A robot's turning axis is hollow, and its motor stands beside it. This part carries the motor's torque round a fixed cable tube, 110 mm outside, into the reducer.

Heights run up the axis from the top face of the lower bearing:
- Lower ball bearing, 130 x 165 x 18: from -18 to 0.
- Three reducer gears, module 2, 48 teeth: 2 to 18, centres 123 mm from the axis.
- Motor pinion, module 2.5, 20 teeth: 35 to 57, centre 160 mm from the axis.
- Upper ball bearing, same size: 60 to 78.

All teeth are 20° spur. The motor gives 26 N m rated and 65 N m peak, at up to 3,750 rpm. Everything runs in oil. We build 500 a year.

The centre distances fix the teeth: 2 x 160 / 2.5 - 20 = 108 for the pinion, and 2 x 123 / 2 - 48 = 75 for the reducer. Both gears are cut on one body, so no joint has to carry torque between them.

Peak torque is 65 x 108 / 20 = 351 N m. That puts 2.6 kN on the large gear's teeth and 1.6 kN on each of the three lower meshes. 16MnCr5 is turned, the large gear is hobbed and the small one shaped, then the piece is case-hardened, and the journals are ground afterwards.

The large gear is 20 wide, inside the pinion's 22; the small one is 18, over its partners' 16. Between them a neck of 144 lies just under the small gear's root of 145 and gives the shaper cutter 17 mm to run out, where it needs about 6. A hob can't cut the small gear: even at 32 mm across, its tilted arbor would have to pass the large gear's face for 105 mm on each side. The neck's diameter of 144 also forms the shoulders against both bearings. A bore of 112 clears the tube by 1 mm all round and leaves 9 mm of wall under the journals.

At 129.94 the journals would sit up to 0.06 mm loose in the bearings. The pinion pushes from one side while the inner rings turn, so the rings would creep and wear the journals. The journals are therefore ground to between 129.95 and 129.97, and both rings are set on them with retaining compound, which has to cure before the oil goes in. Rings of normal tolerance measure 129.975 to 130, so each slides on with 0.005 to 0.05 mm of room for the compound; on 130 g6 (129.961 to 129.986) the smallest ring could be 0.011 mm too tight. The lower bearing can't be pressed on beforehand, because it wouldn't pass between the reducer's gears.

The part in FreeCAD (millimetres):

```python
"""A1 centre gear. z points down the axis, and the top face of the lower bearing is at z = -69."""

import math
import FreeCAD as App
import Part
from FreeCAD import Vector

JOURNAL_PLAY = 0.04  # on the diameter: ground to 129.95 to 129.97, so that the rings slide on; retaining compound holds them
DEEP, MODULE, SUN, PLANET_W = 69, 2, 75, 16
PLANET_GAP = 2
WHEEL_MODULE, WHEEL, WIDE, GAP = 2.5, 108, 20, 17
JOURNAL, BEARING_W, TUBE = 130, 18, 110


def polar(radius, angle, z):
    return Vector(radius * math.cos(math.radians(angle)), radius * math.sin(math.radians(angle)), z)


def lathed(profile):
    """The solid that a closed (radius, z) outline sweeps about z."""
    points = [Vector(r, 0, z) for r, z in profile]
    face = Part.Face(Part.makePolygon(points + points[:1]))
    return face.revolve(Vector(0, 0, 0), Vector(0, 0, 1), 360)


def turned(steps, way=1):
    """The (radius, z) outline of a turned piece from its steps (diameter, from, to), with a lead-in at each end.

    way is 1 for a shaft and -1 for a bore."""
    points = [(d / 2, z) for d, z0, z1 in steps for z in (z0, z1)]
    (r0, z0), (r1, z1) = points[0], points[-1]
    return [(0, z0), (r0 - way * 0.5, z0), (r0, z0 + 0.5), *points[1:-1],
            (r1, z1 - 0.5), (r1 - way * 0.5, z1), (0, z1)]


BACKLASH = 0.06  # of the module, off each tooth


def gear_outline(module, teeth, z):
    """Involute teeth of 20 degrees, one of them on +x."""
    pitch = module * teeth / 2
    base, root, tip = pitch * math.cos(math.radians(20)), pitch - 1.25 * module, pitch + module

    def half(r):
        involute = [math.tan(a) - a for a in (math.radians(20), math.acos(base / r))]
        return math.degrees((math.pi * module / 2 - BACKLASH * module) / (2 * pitch) + involute[0] - involute[1])

    edges = []
    radii = (root, (root + tip) / 2, tip)
    for k in range(teeth):
        a, b = 360 * k / teeth, 360 * (k + 1) / teeth
        rise, fall = ([polar(r, a + way * half(r), z) for r in radii] for way in (-1, 1))
        edges += [Part.Arc(*rise).toShape(),
                  Part.LineSegment(rise[2], fall[2]).toShape(),
                  Part.Arc(*fall[::-1]).toShape(),
                  Part.LineSegment(fall[0], polar(root, b - half(root), z)).toShape()]
    return Part.Face(Part.Wire(edges))


def spur(module, teeth, z0, z1):
    return gear_outline(module, teeth, z0).extrude(Vector(0, 0, z1 - z0))


def under_root(module, teeth):
    return math.floor(module * (teeth - 2.5) - 0.2)


# Depths behind the flange: the wheel's near face, the upper bearing's near face and its floor
wheel = DEEP + PLANET_GAP + PLANET_W + 1 + GAP
near = wheel + WIDE + 4
floor = near + BEARING_W

neck, end = under_root(MODULE, SUN), BEARING_W - DEEP - 1

shaft = lathed(turned([(JOURNAL - JOURNAL_PLAY, 1 - floor, 0.1 - near),
                       (neck, 0.1 - near, -DEEP - 0.1),
                       (JOURNAL - JOURNAL_PLAY, -DEEP - 0.1, end)]))
bore = lathed(turned([(TUBE + 2, 1 - floor, end)], way=-1))

gear = shaft.fuse(spur(WHEEL_MODULE, WHEEL, -wheel - WIDE, -wheel))
gear = gear.fuse(spur(MODULE, SUN, GAP - wheel, -DEEP - 1))
gear = gear.cut(bore)

result = gear.removeSplitter()
Part.show(result)
```
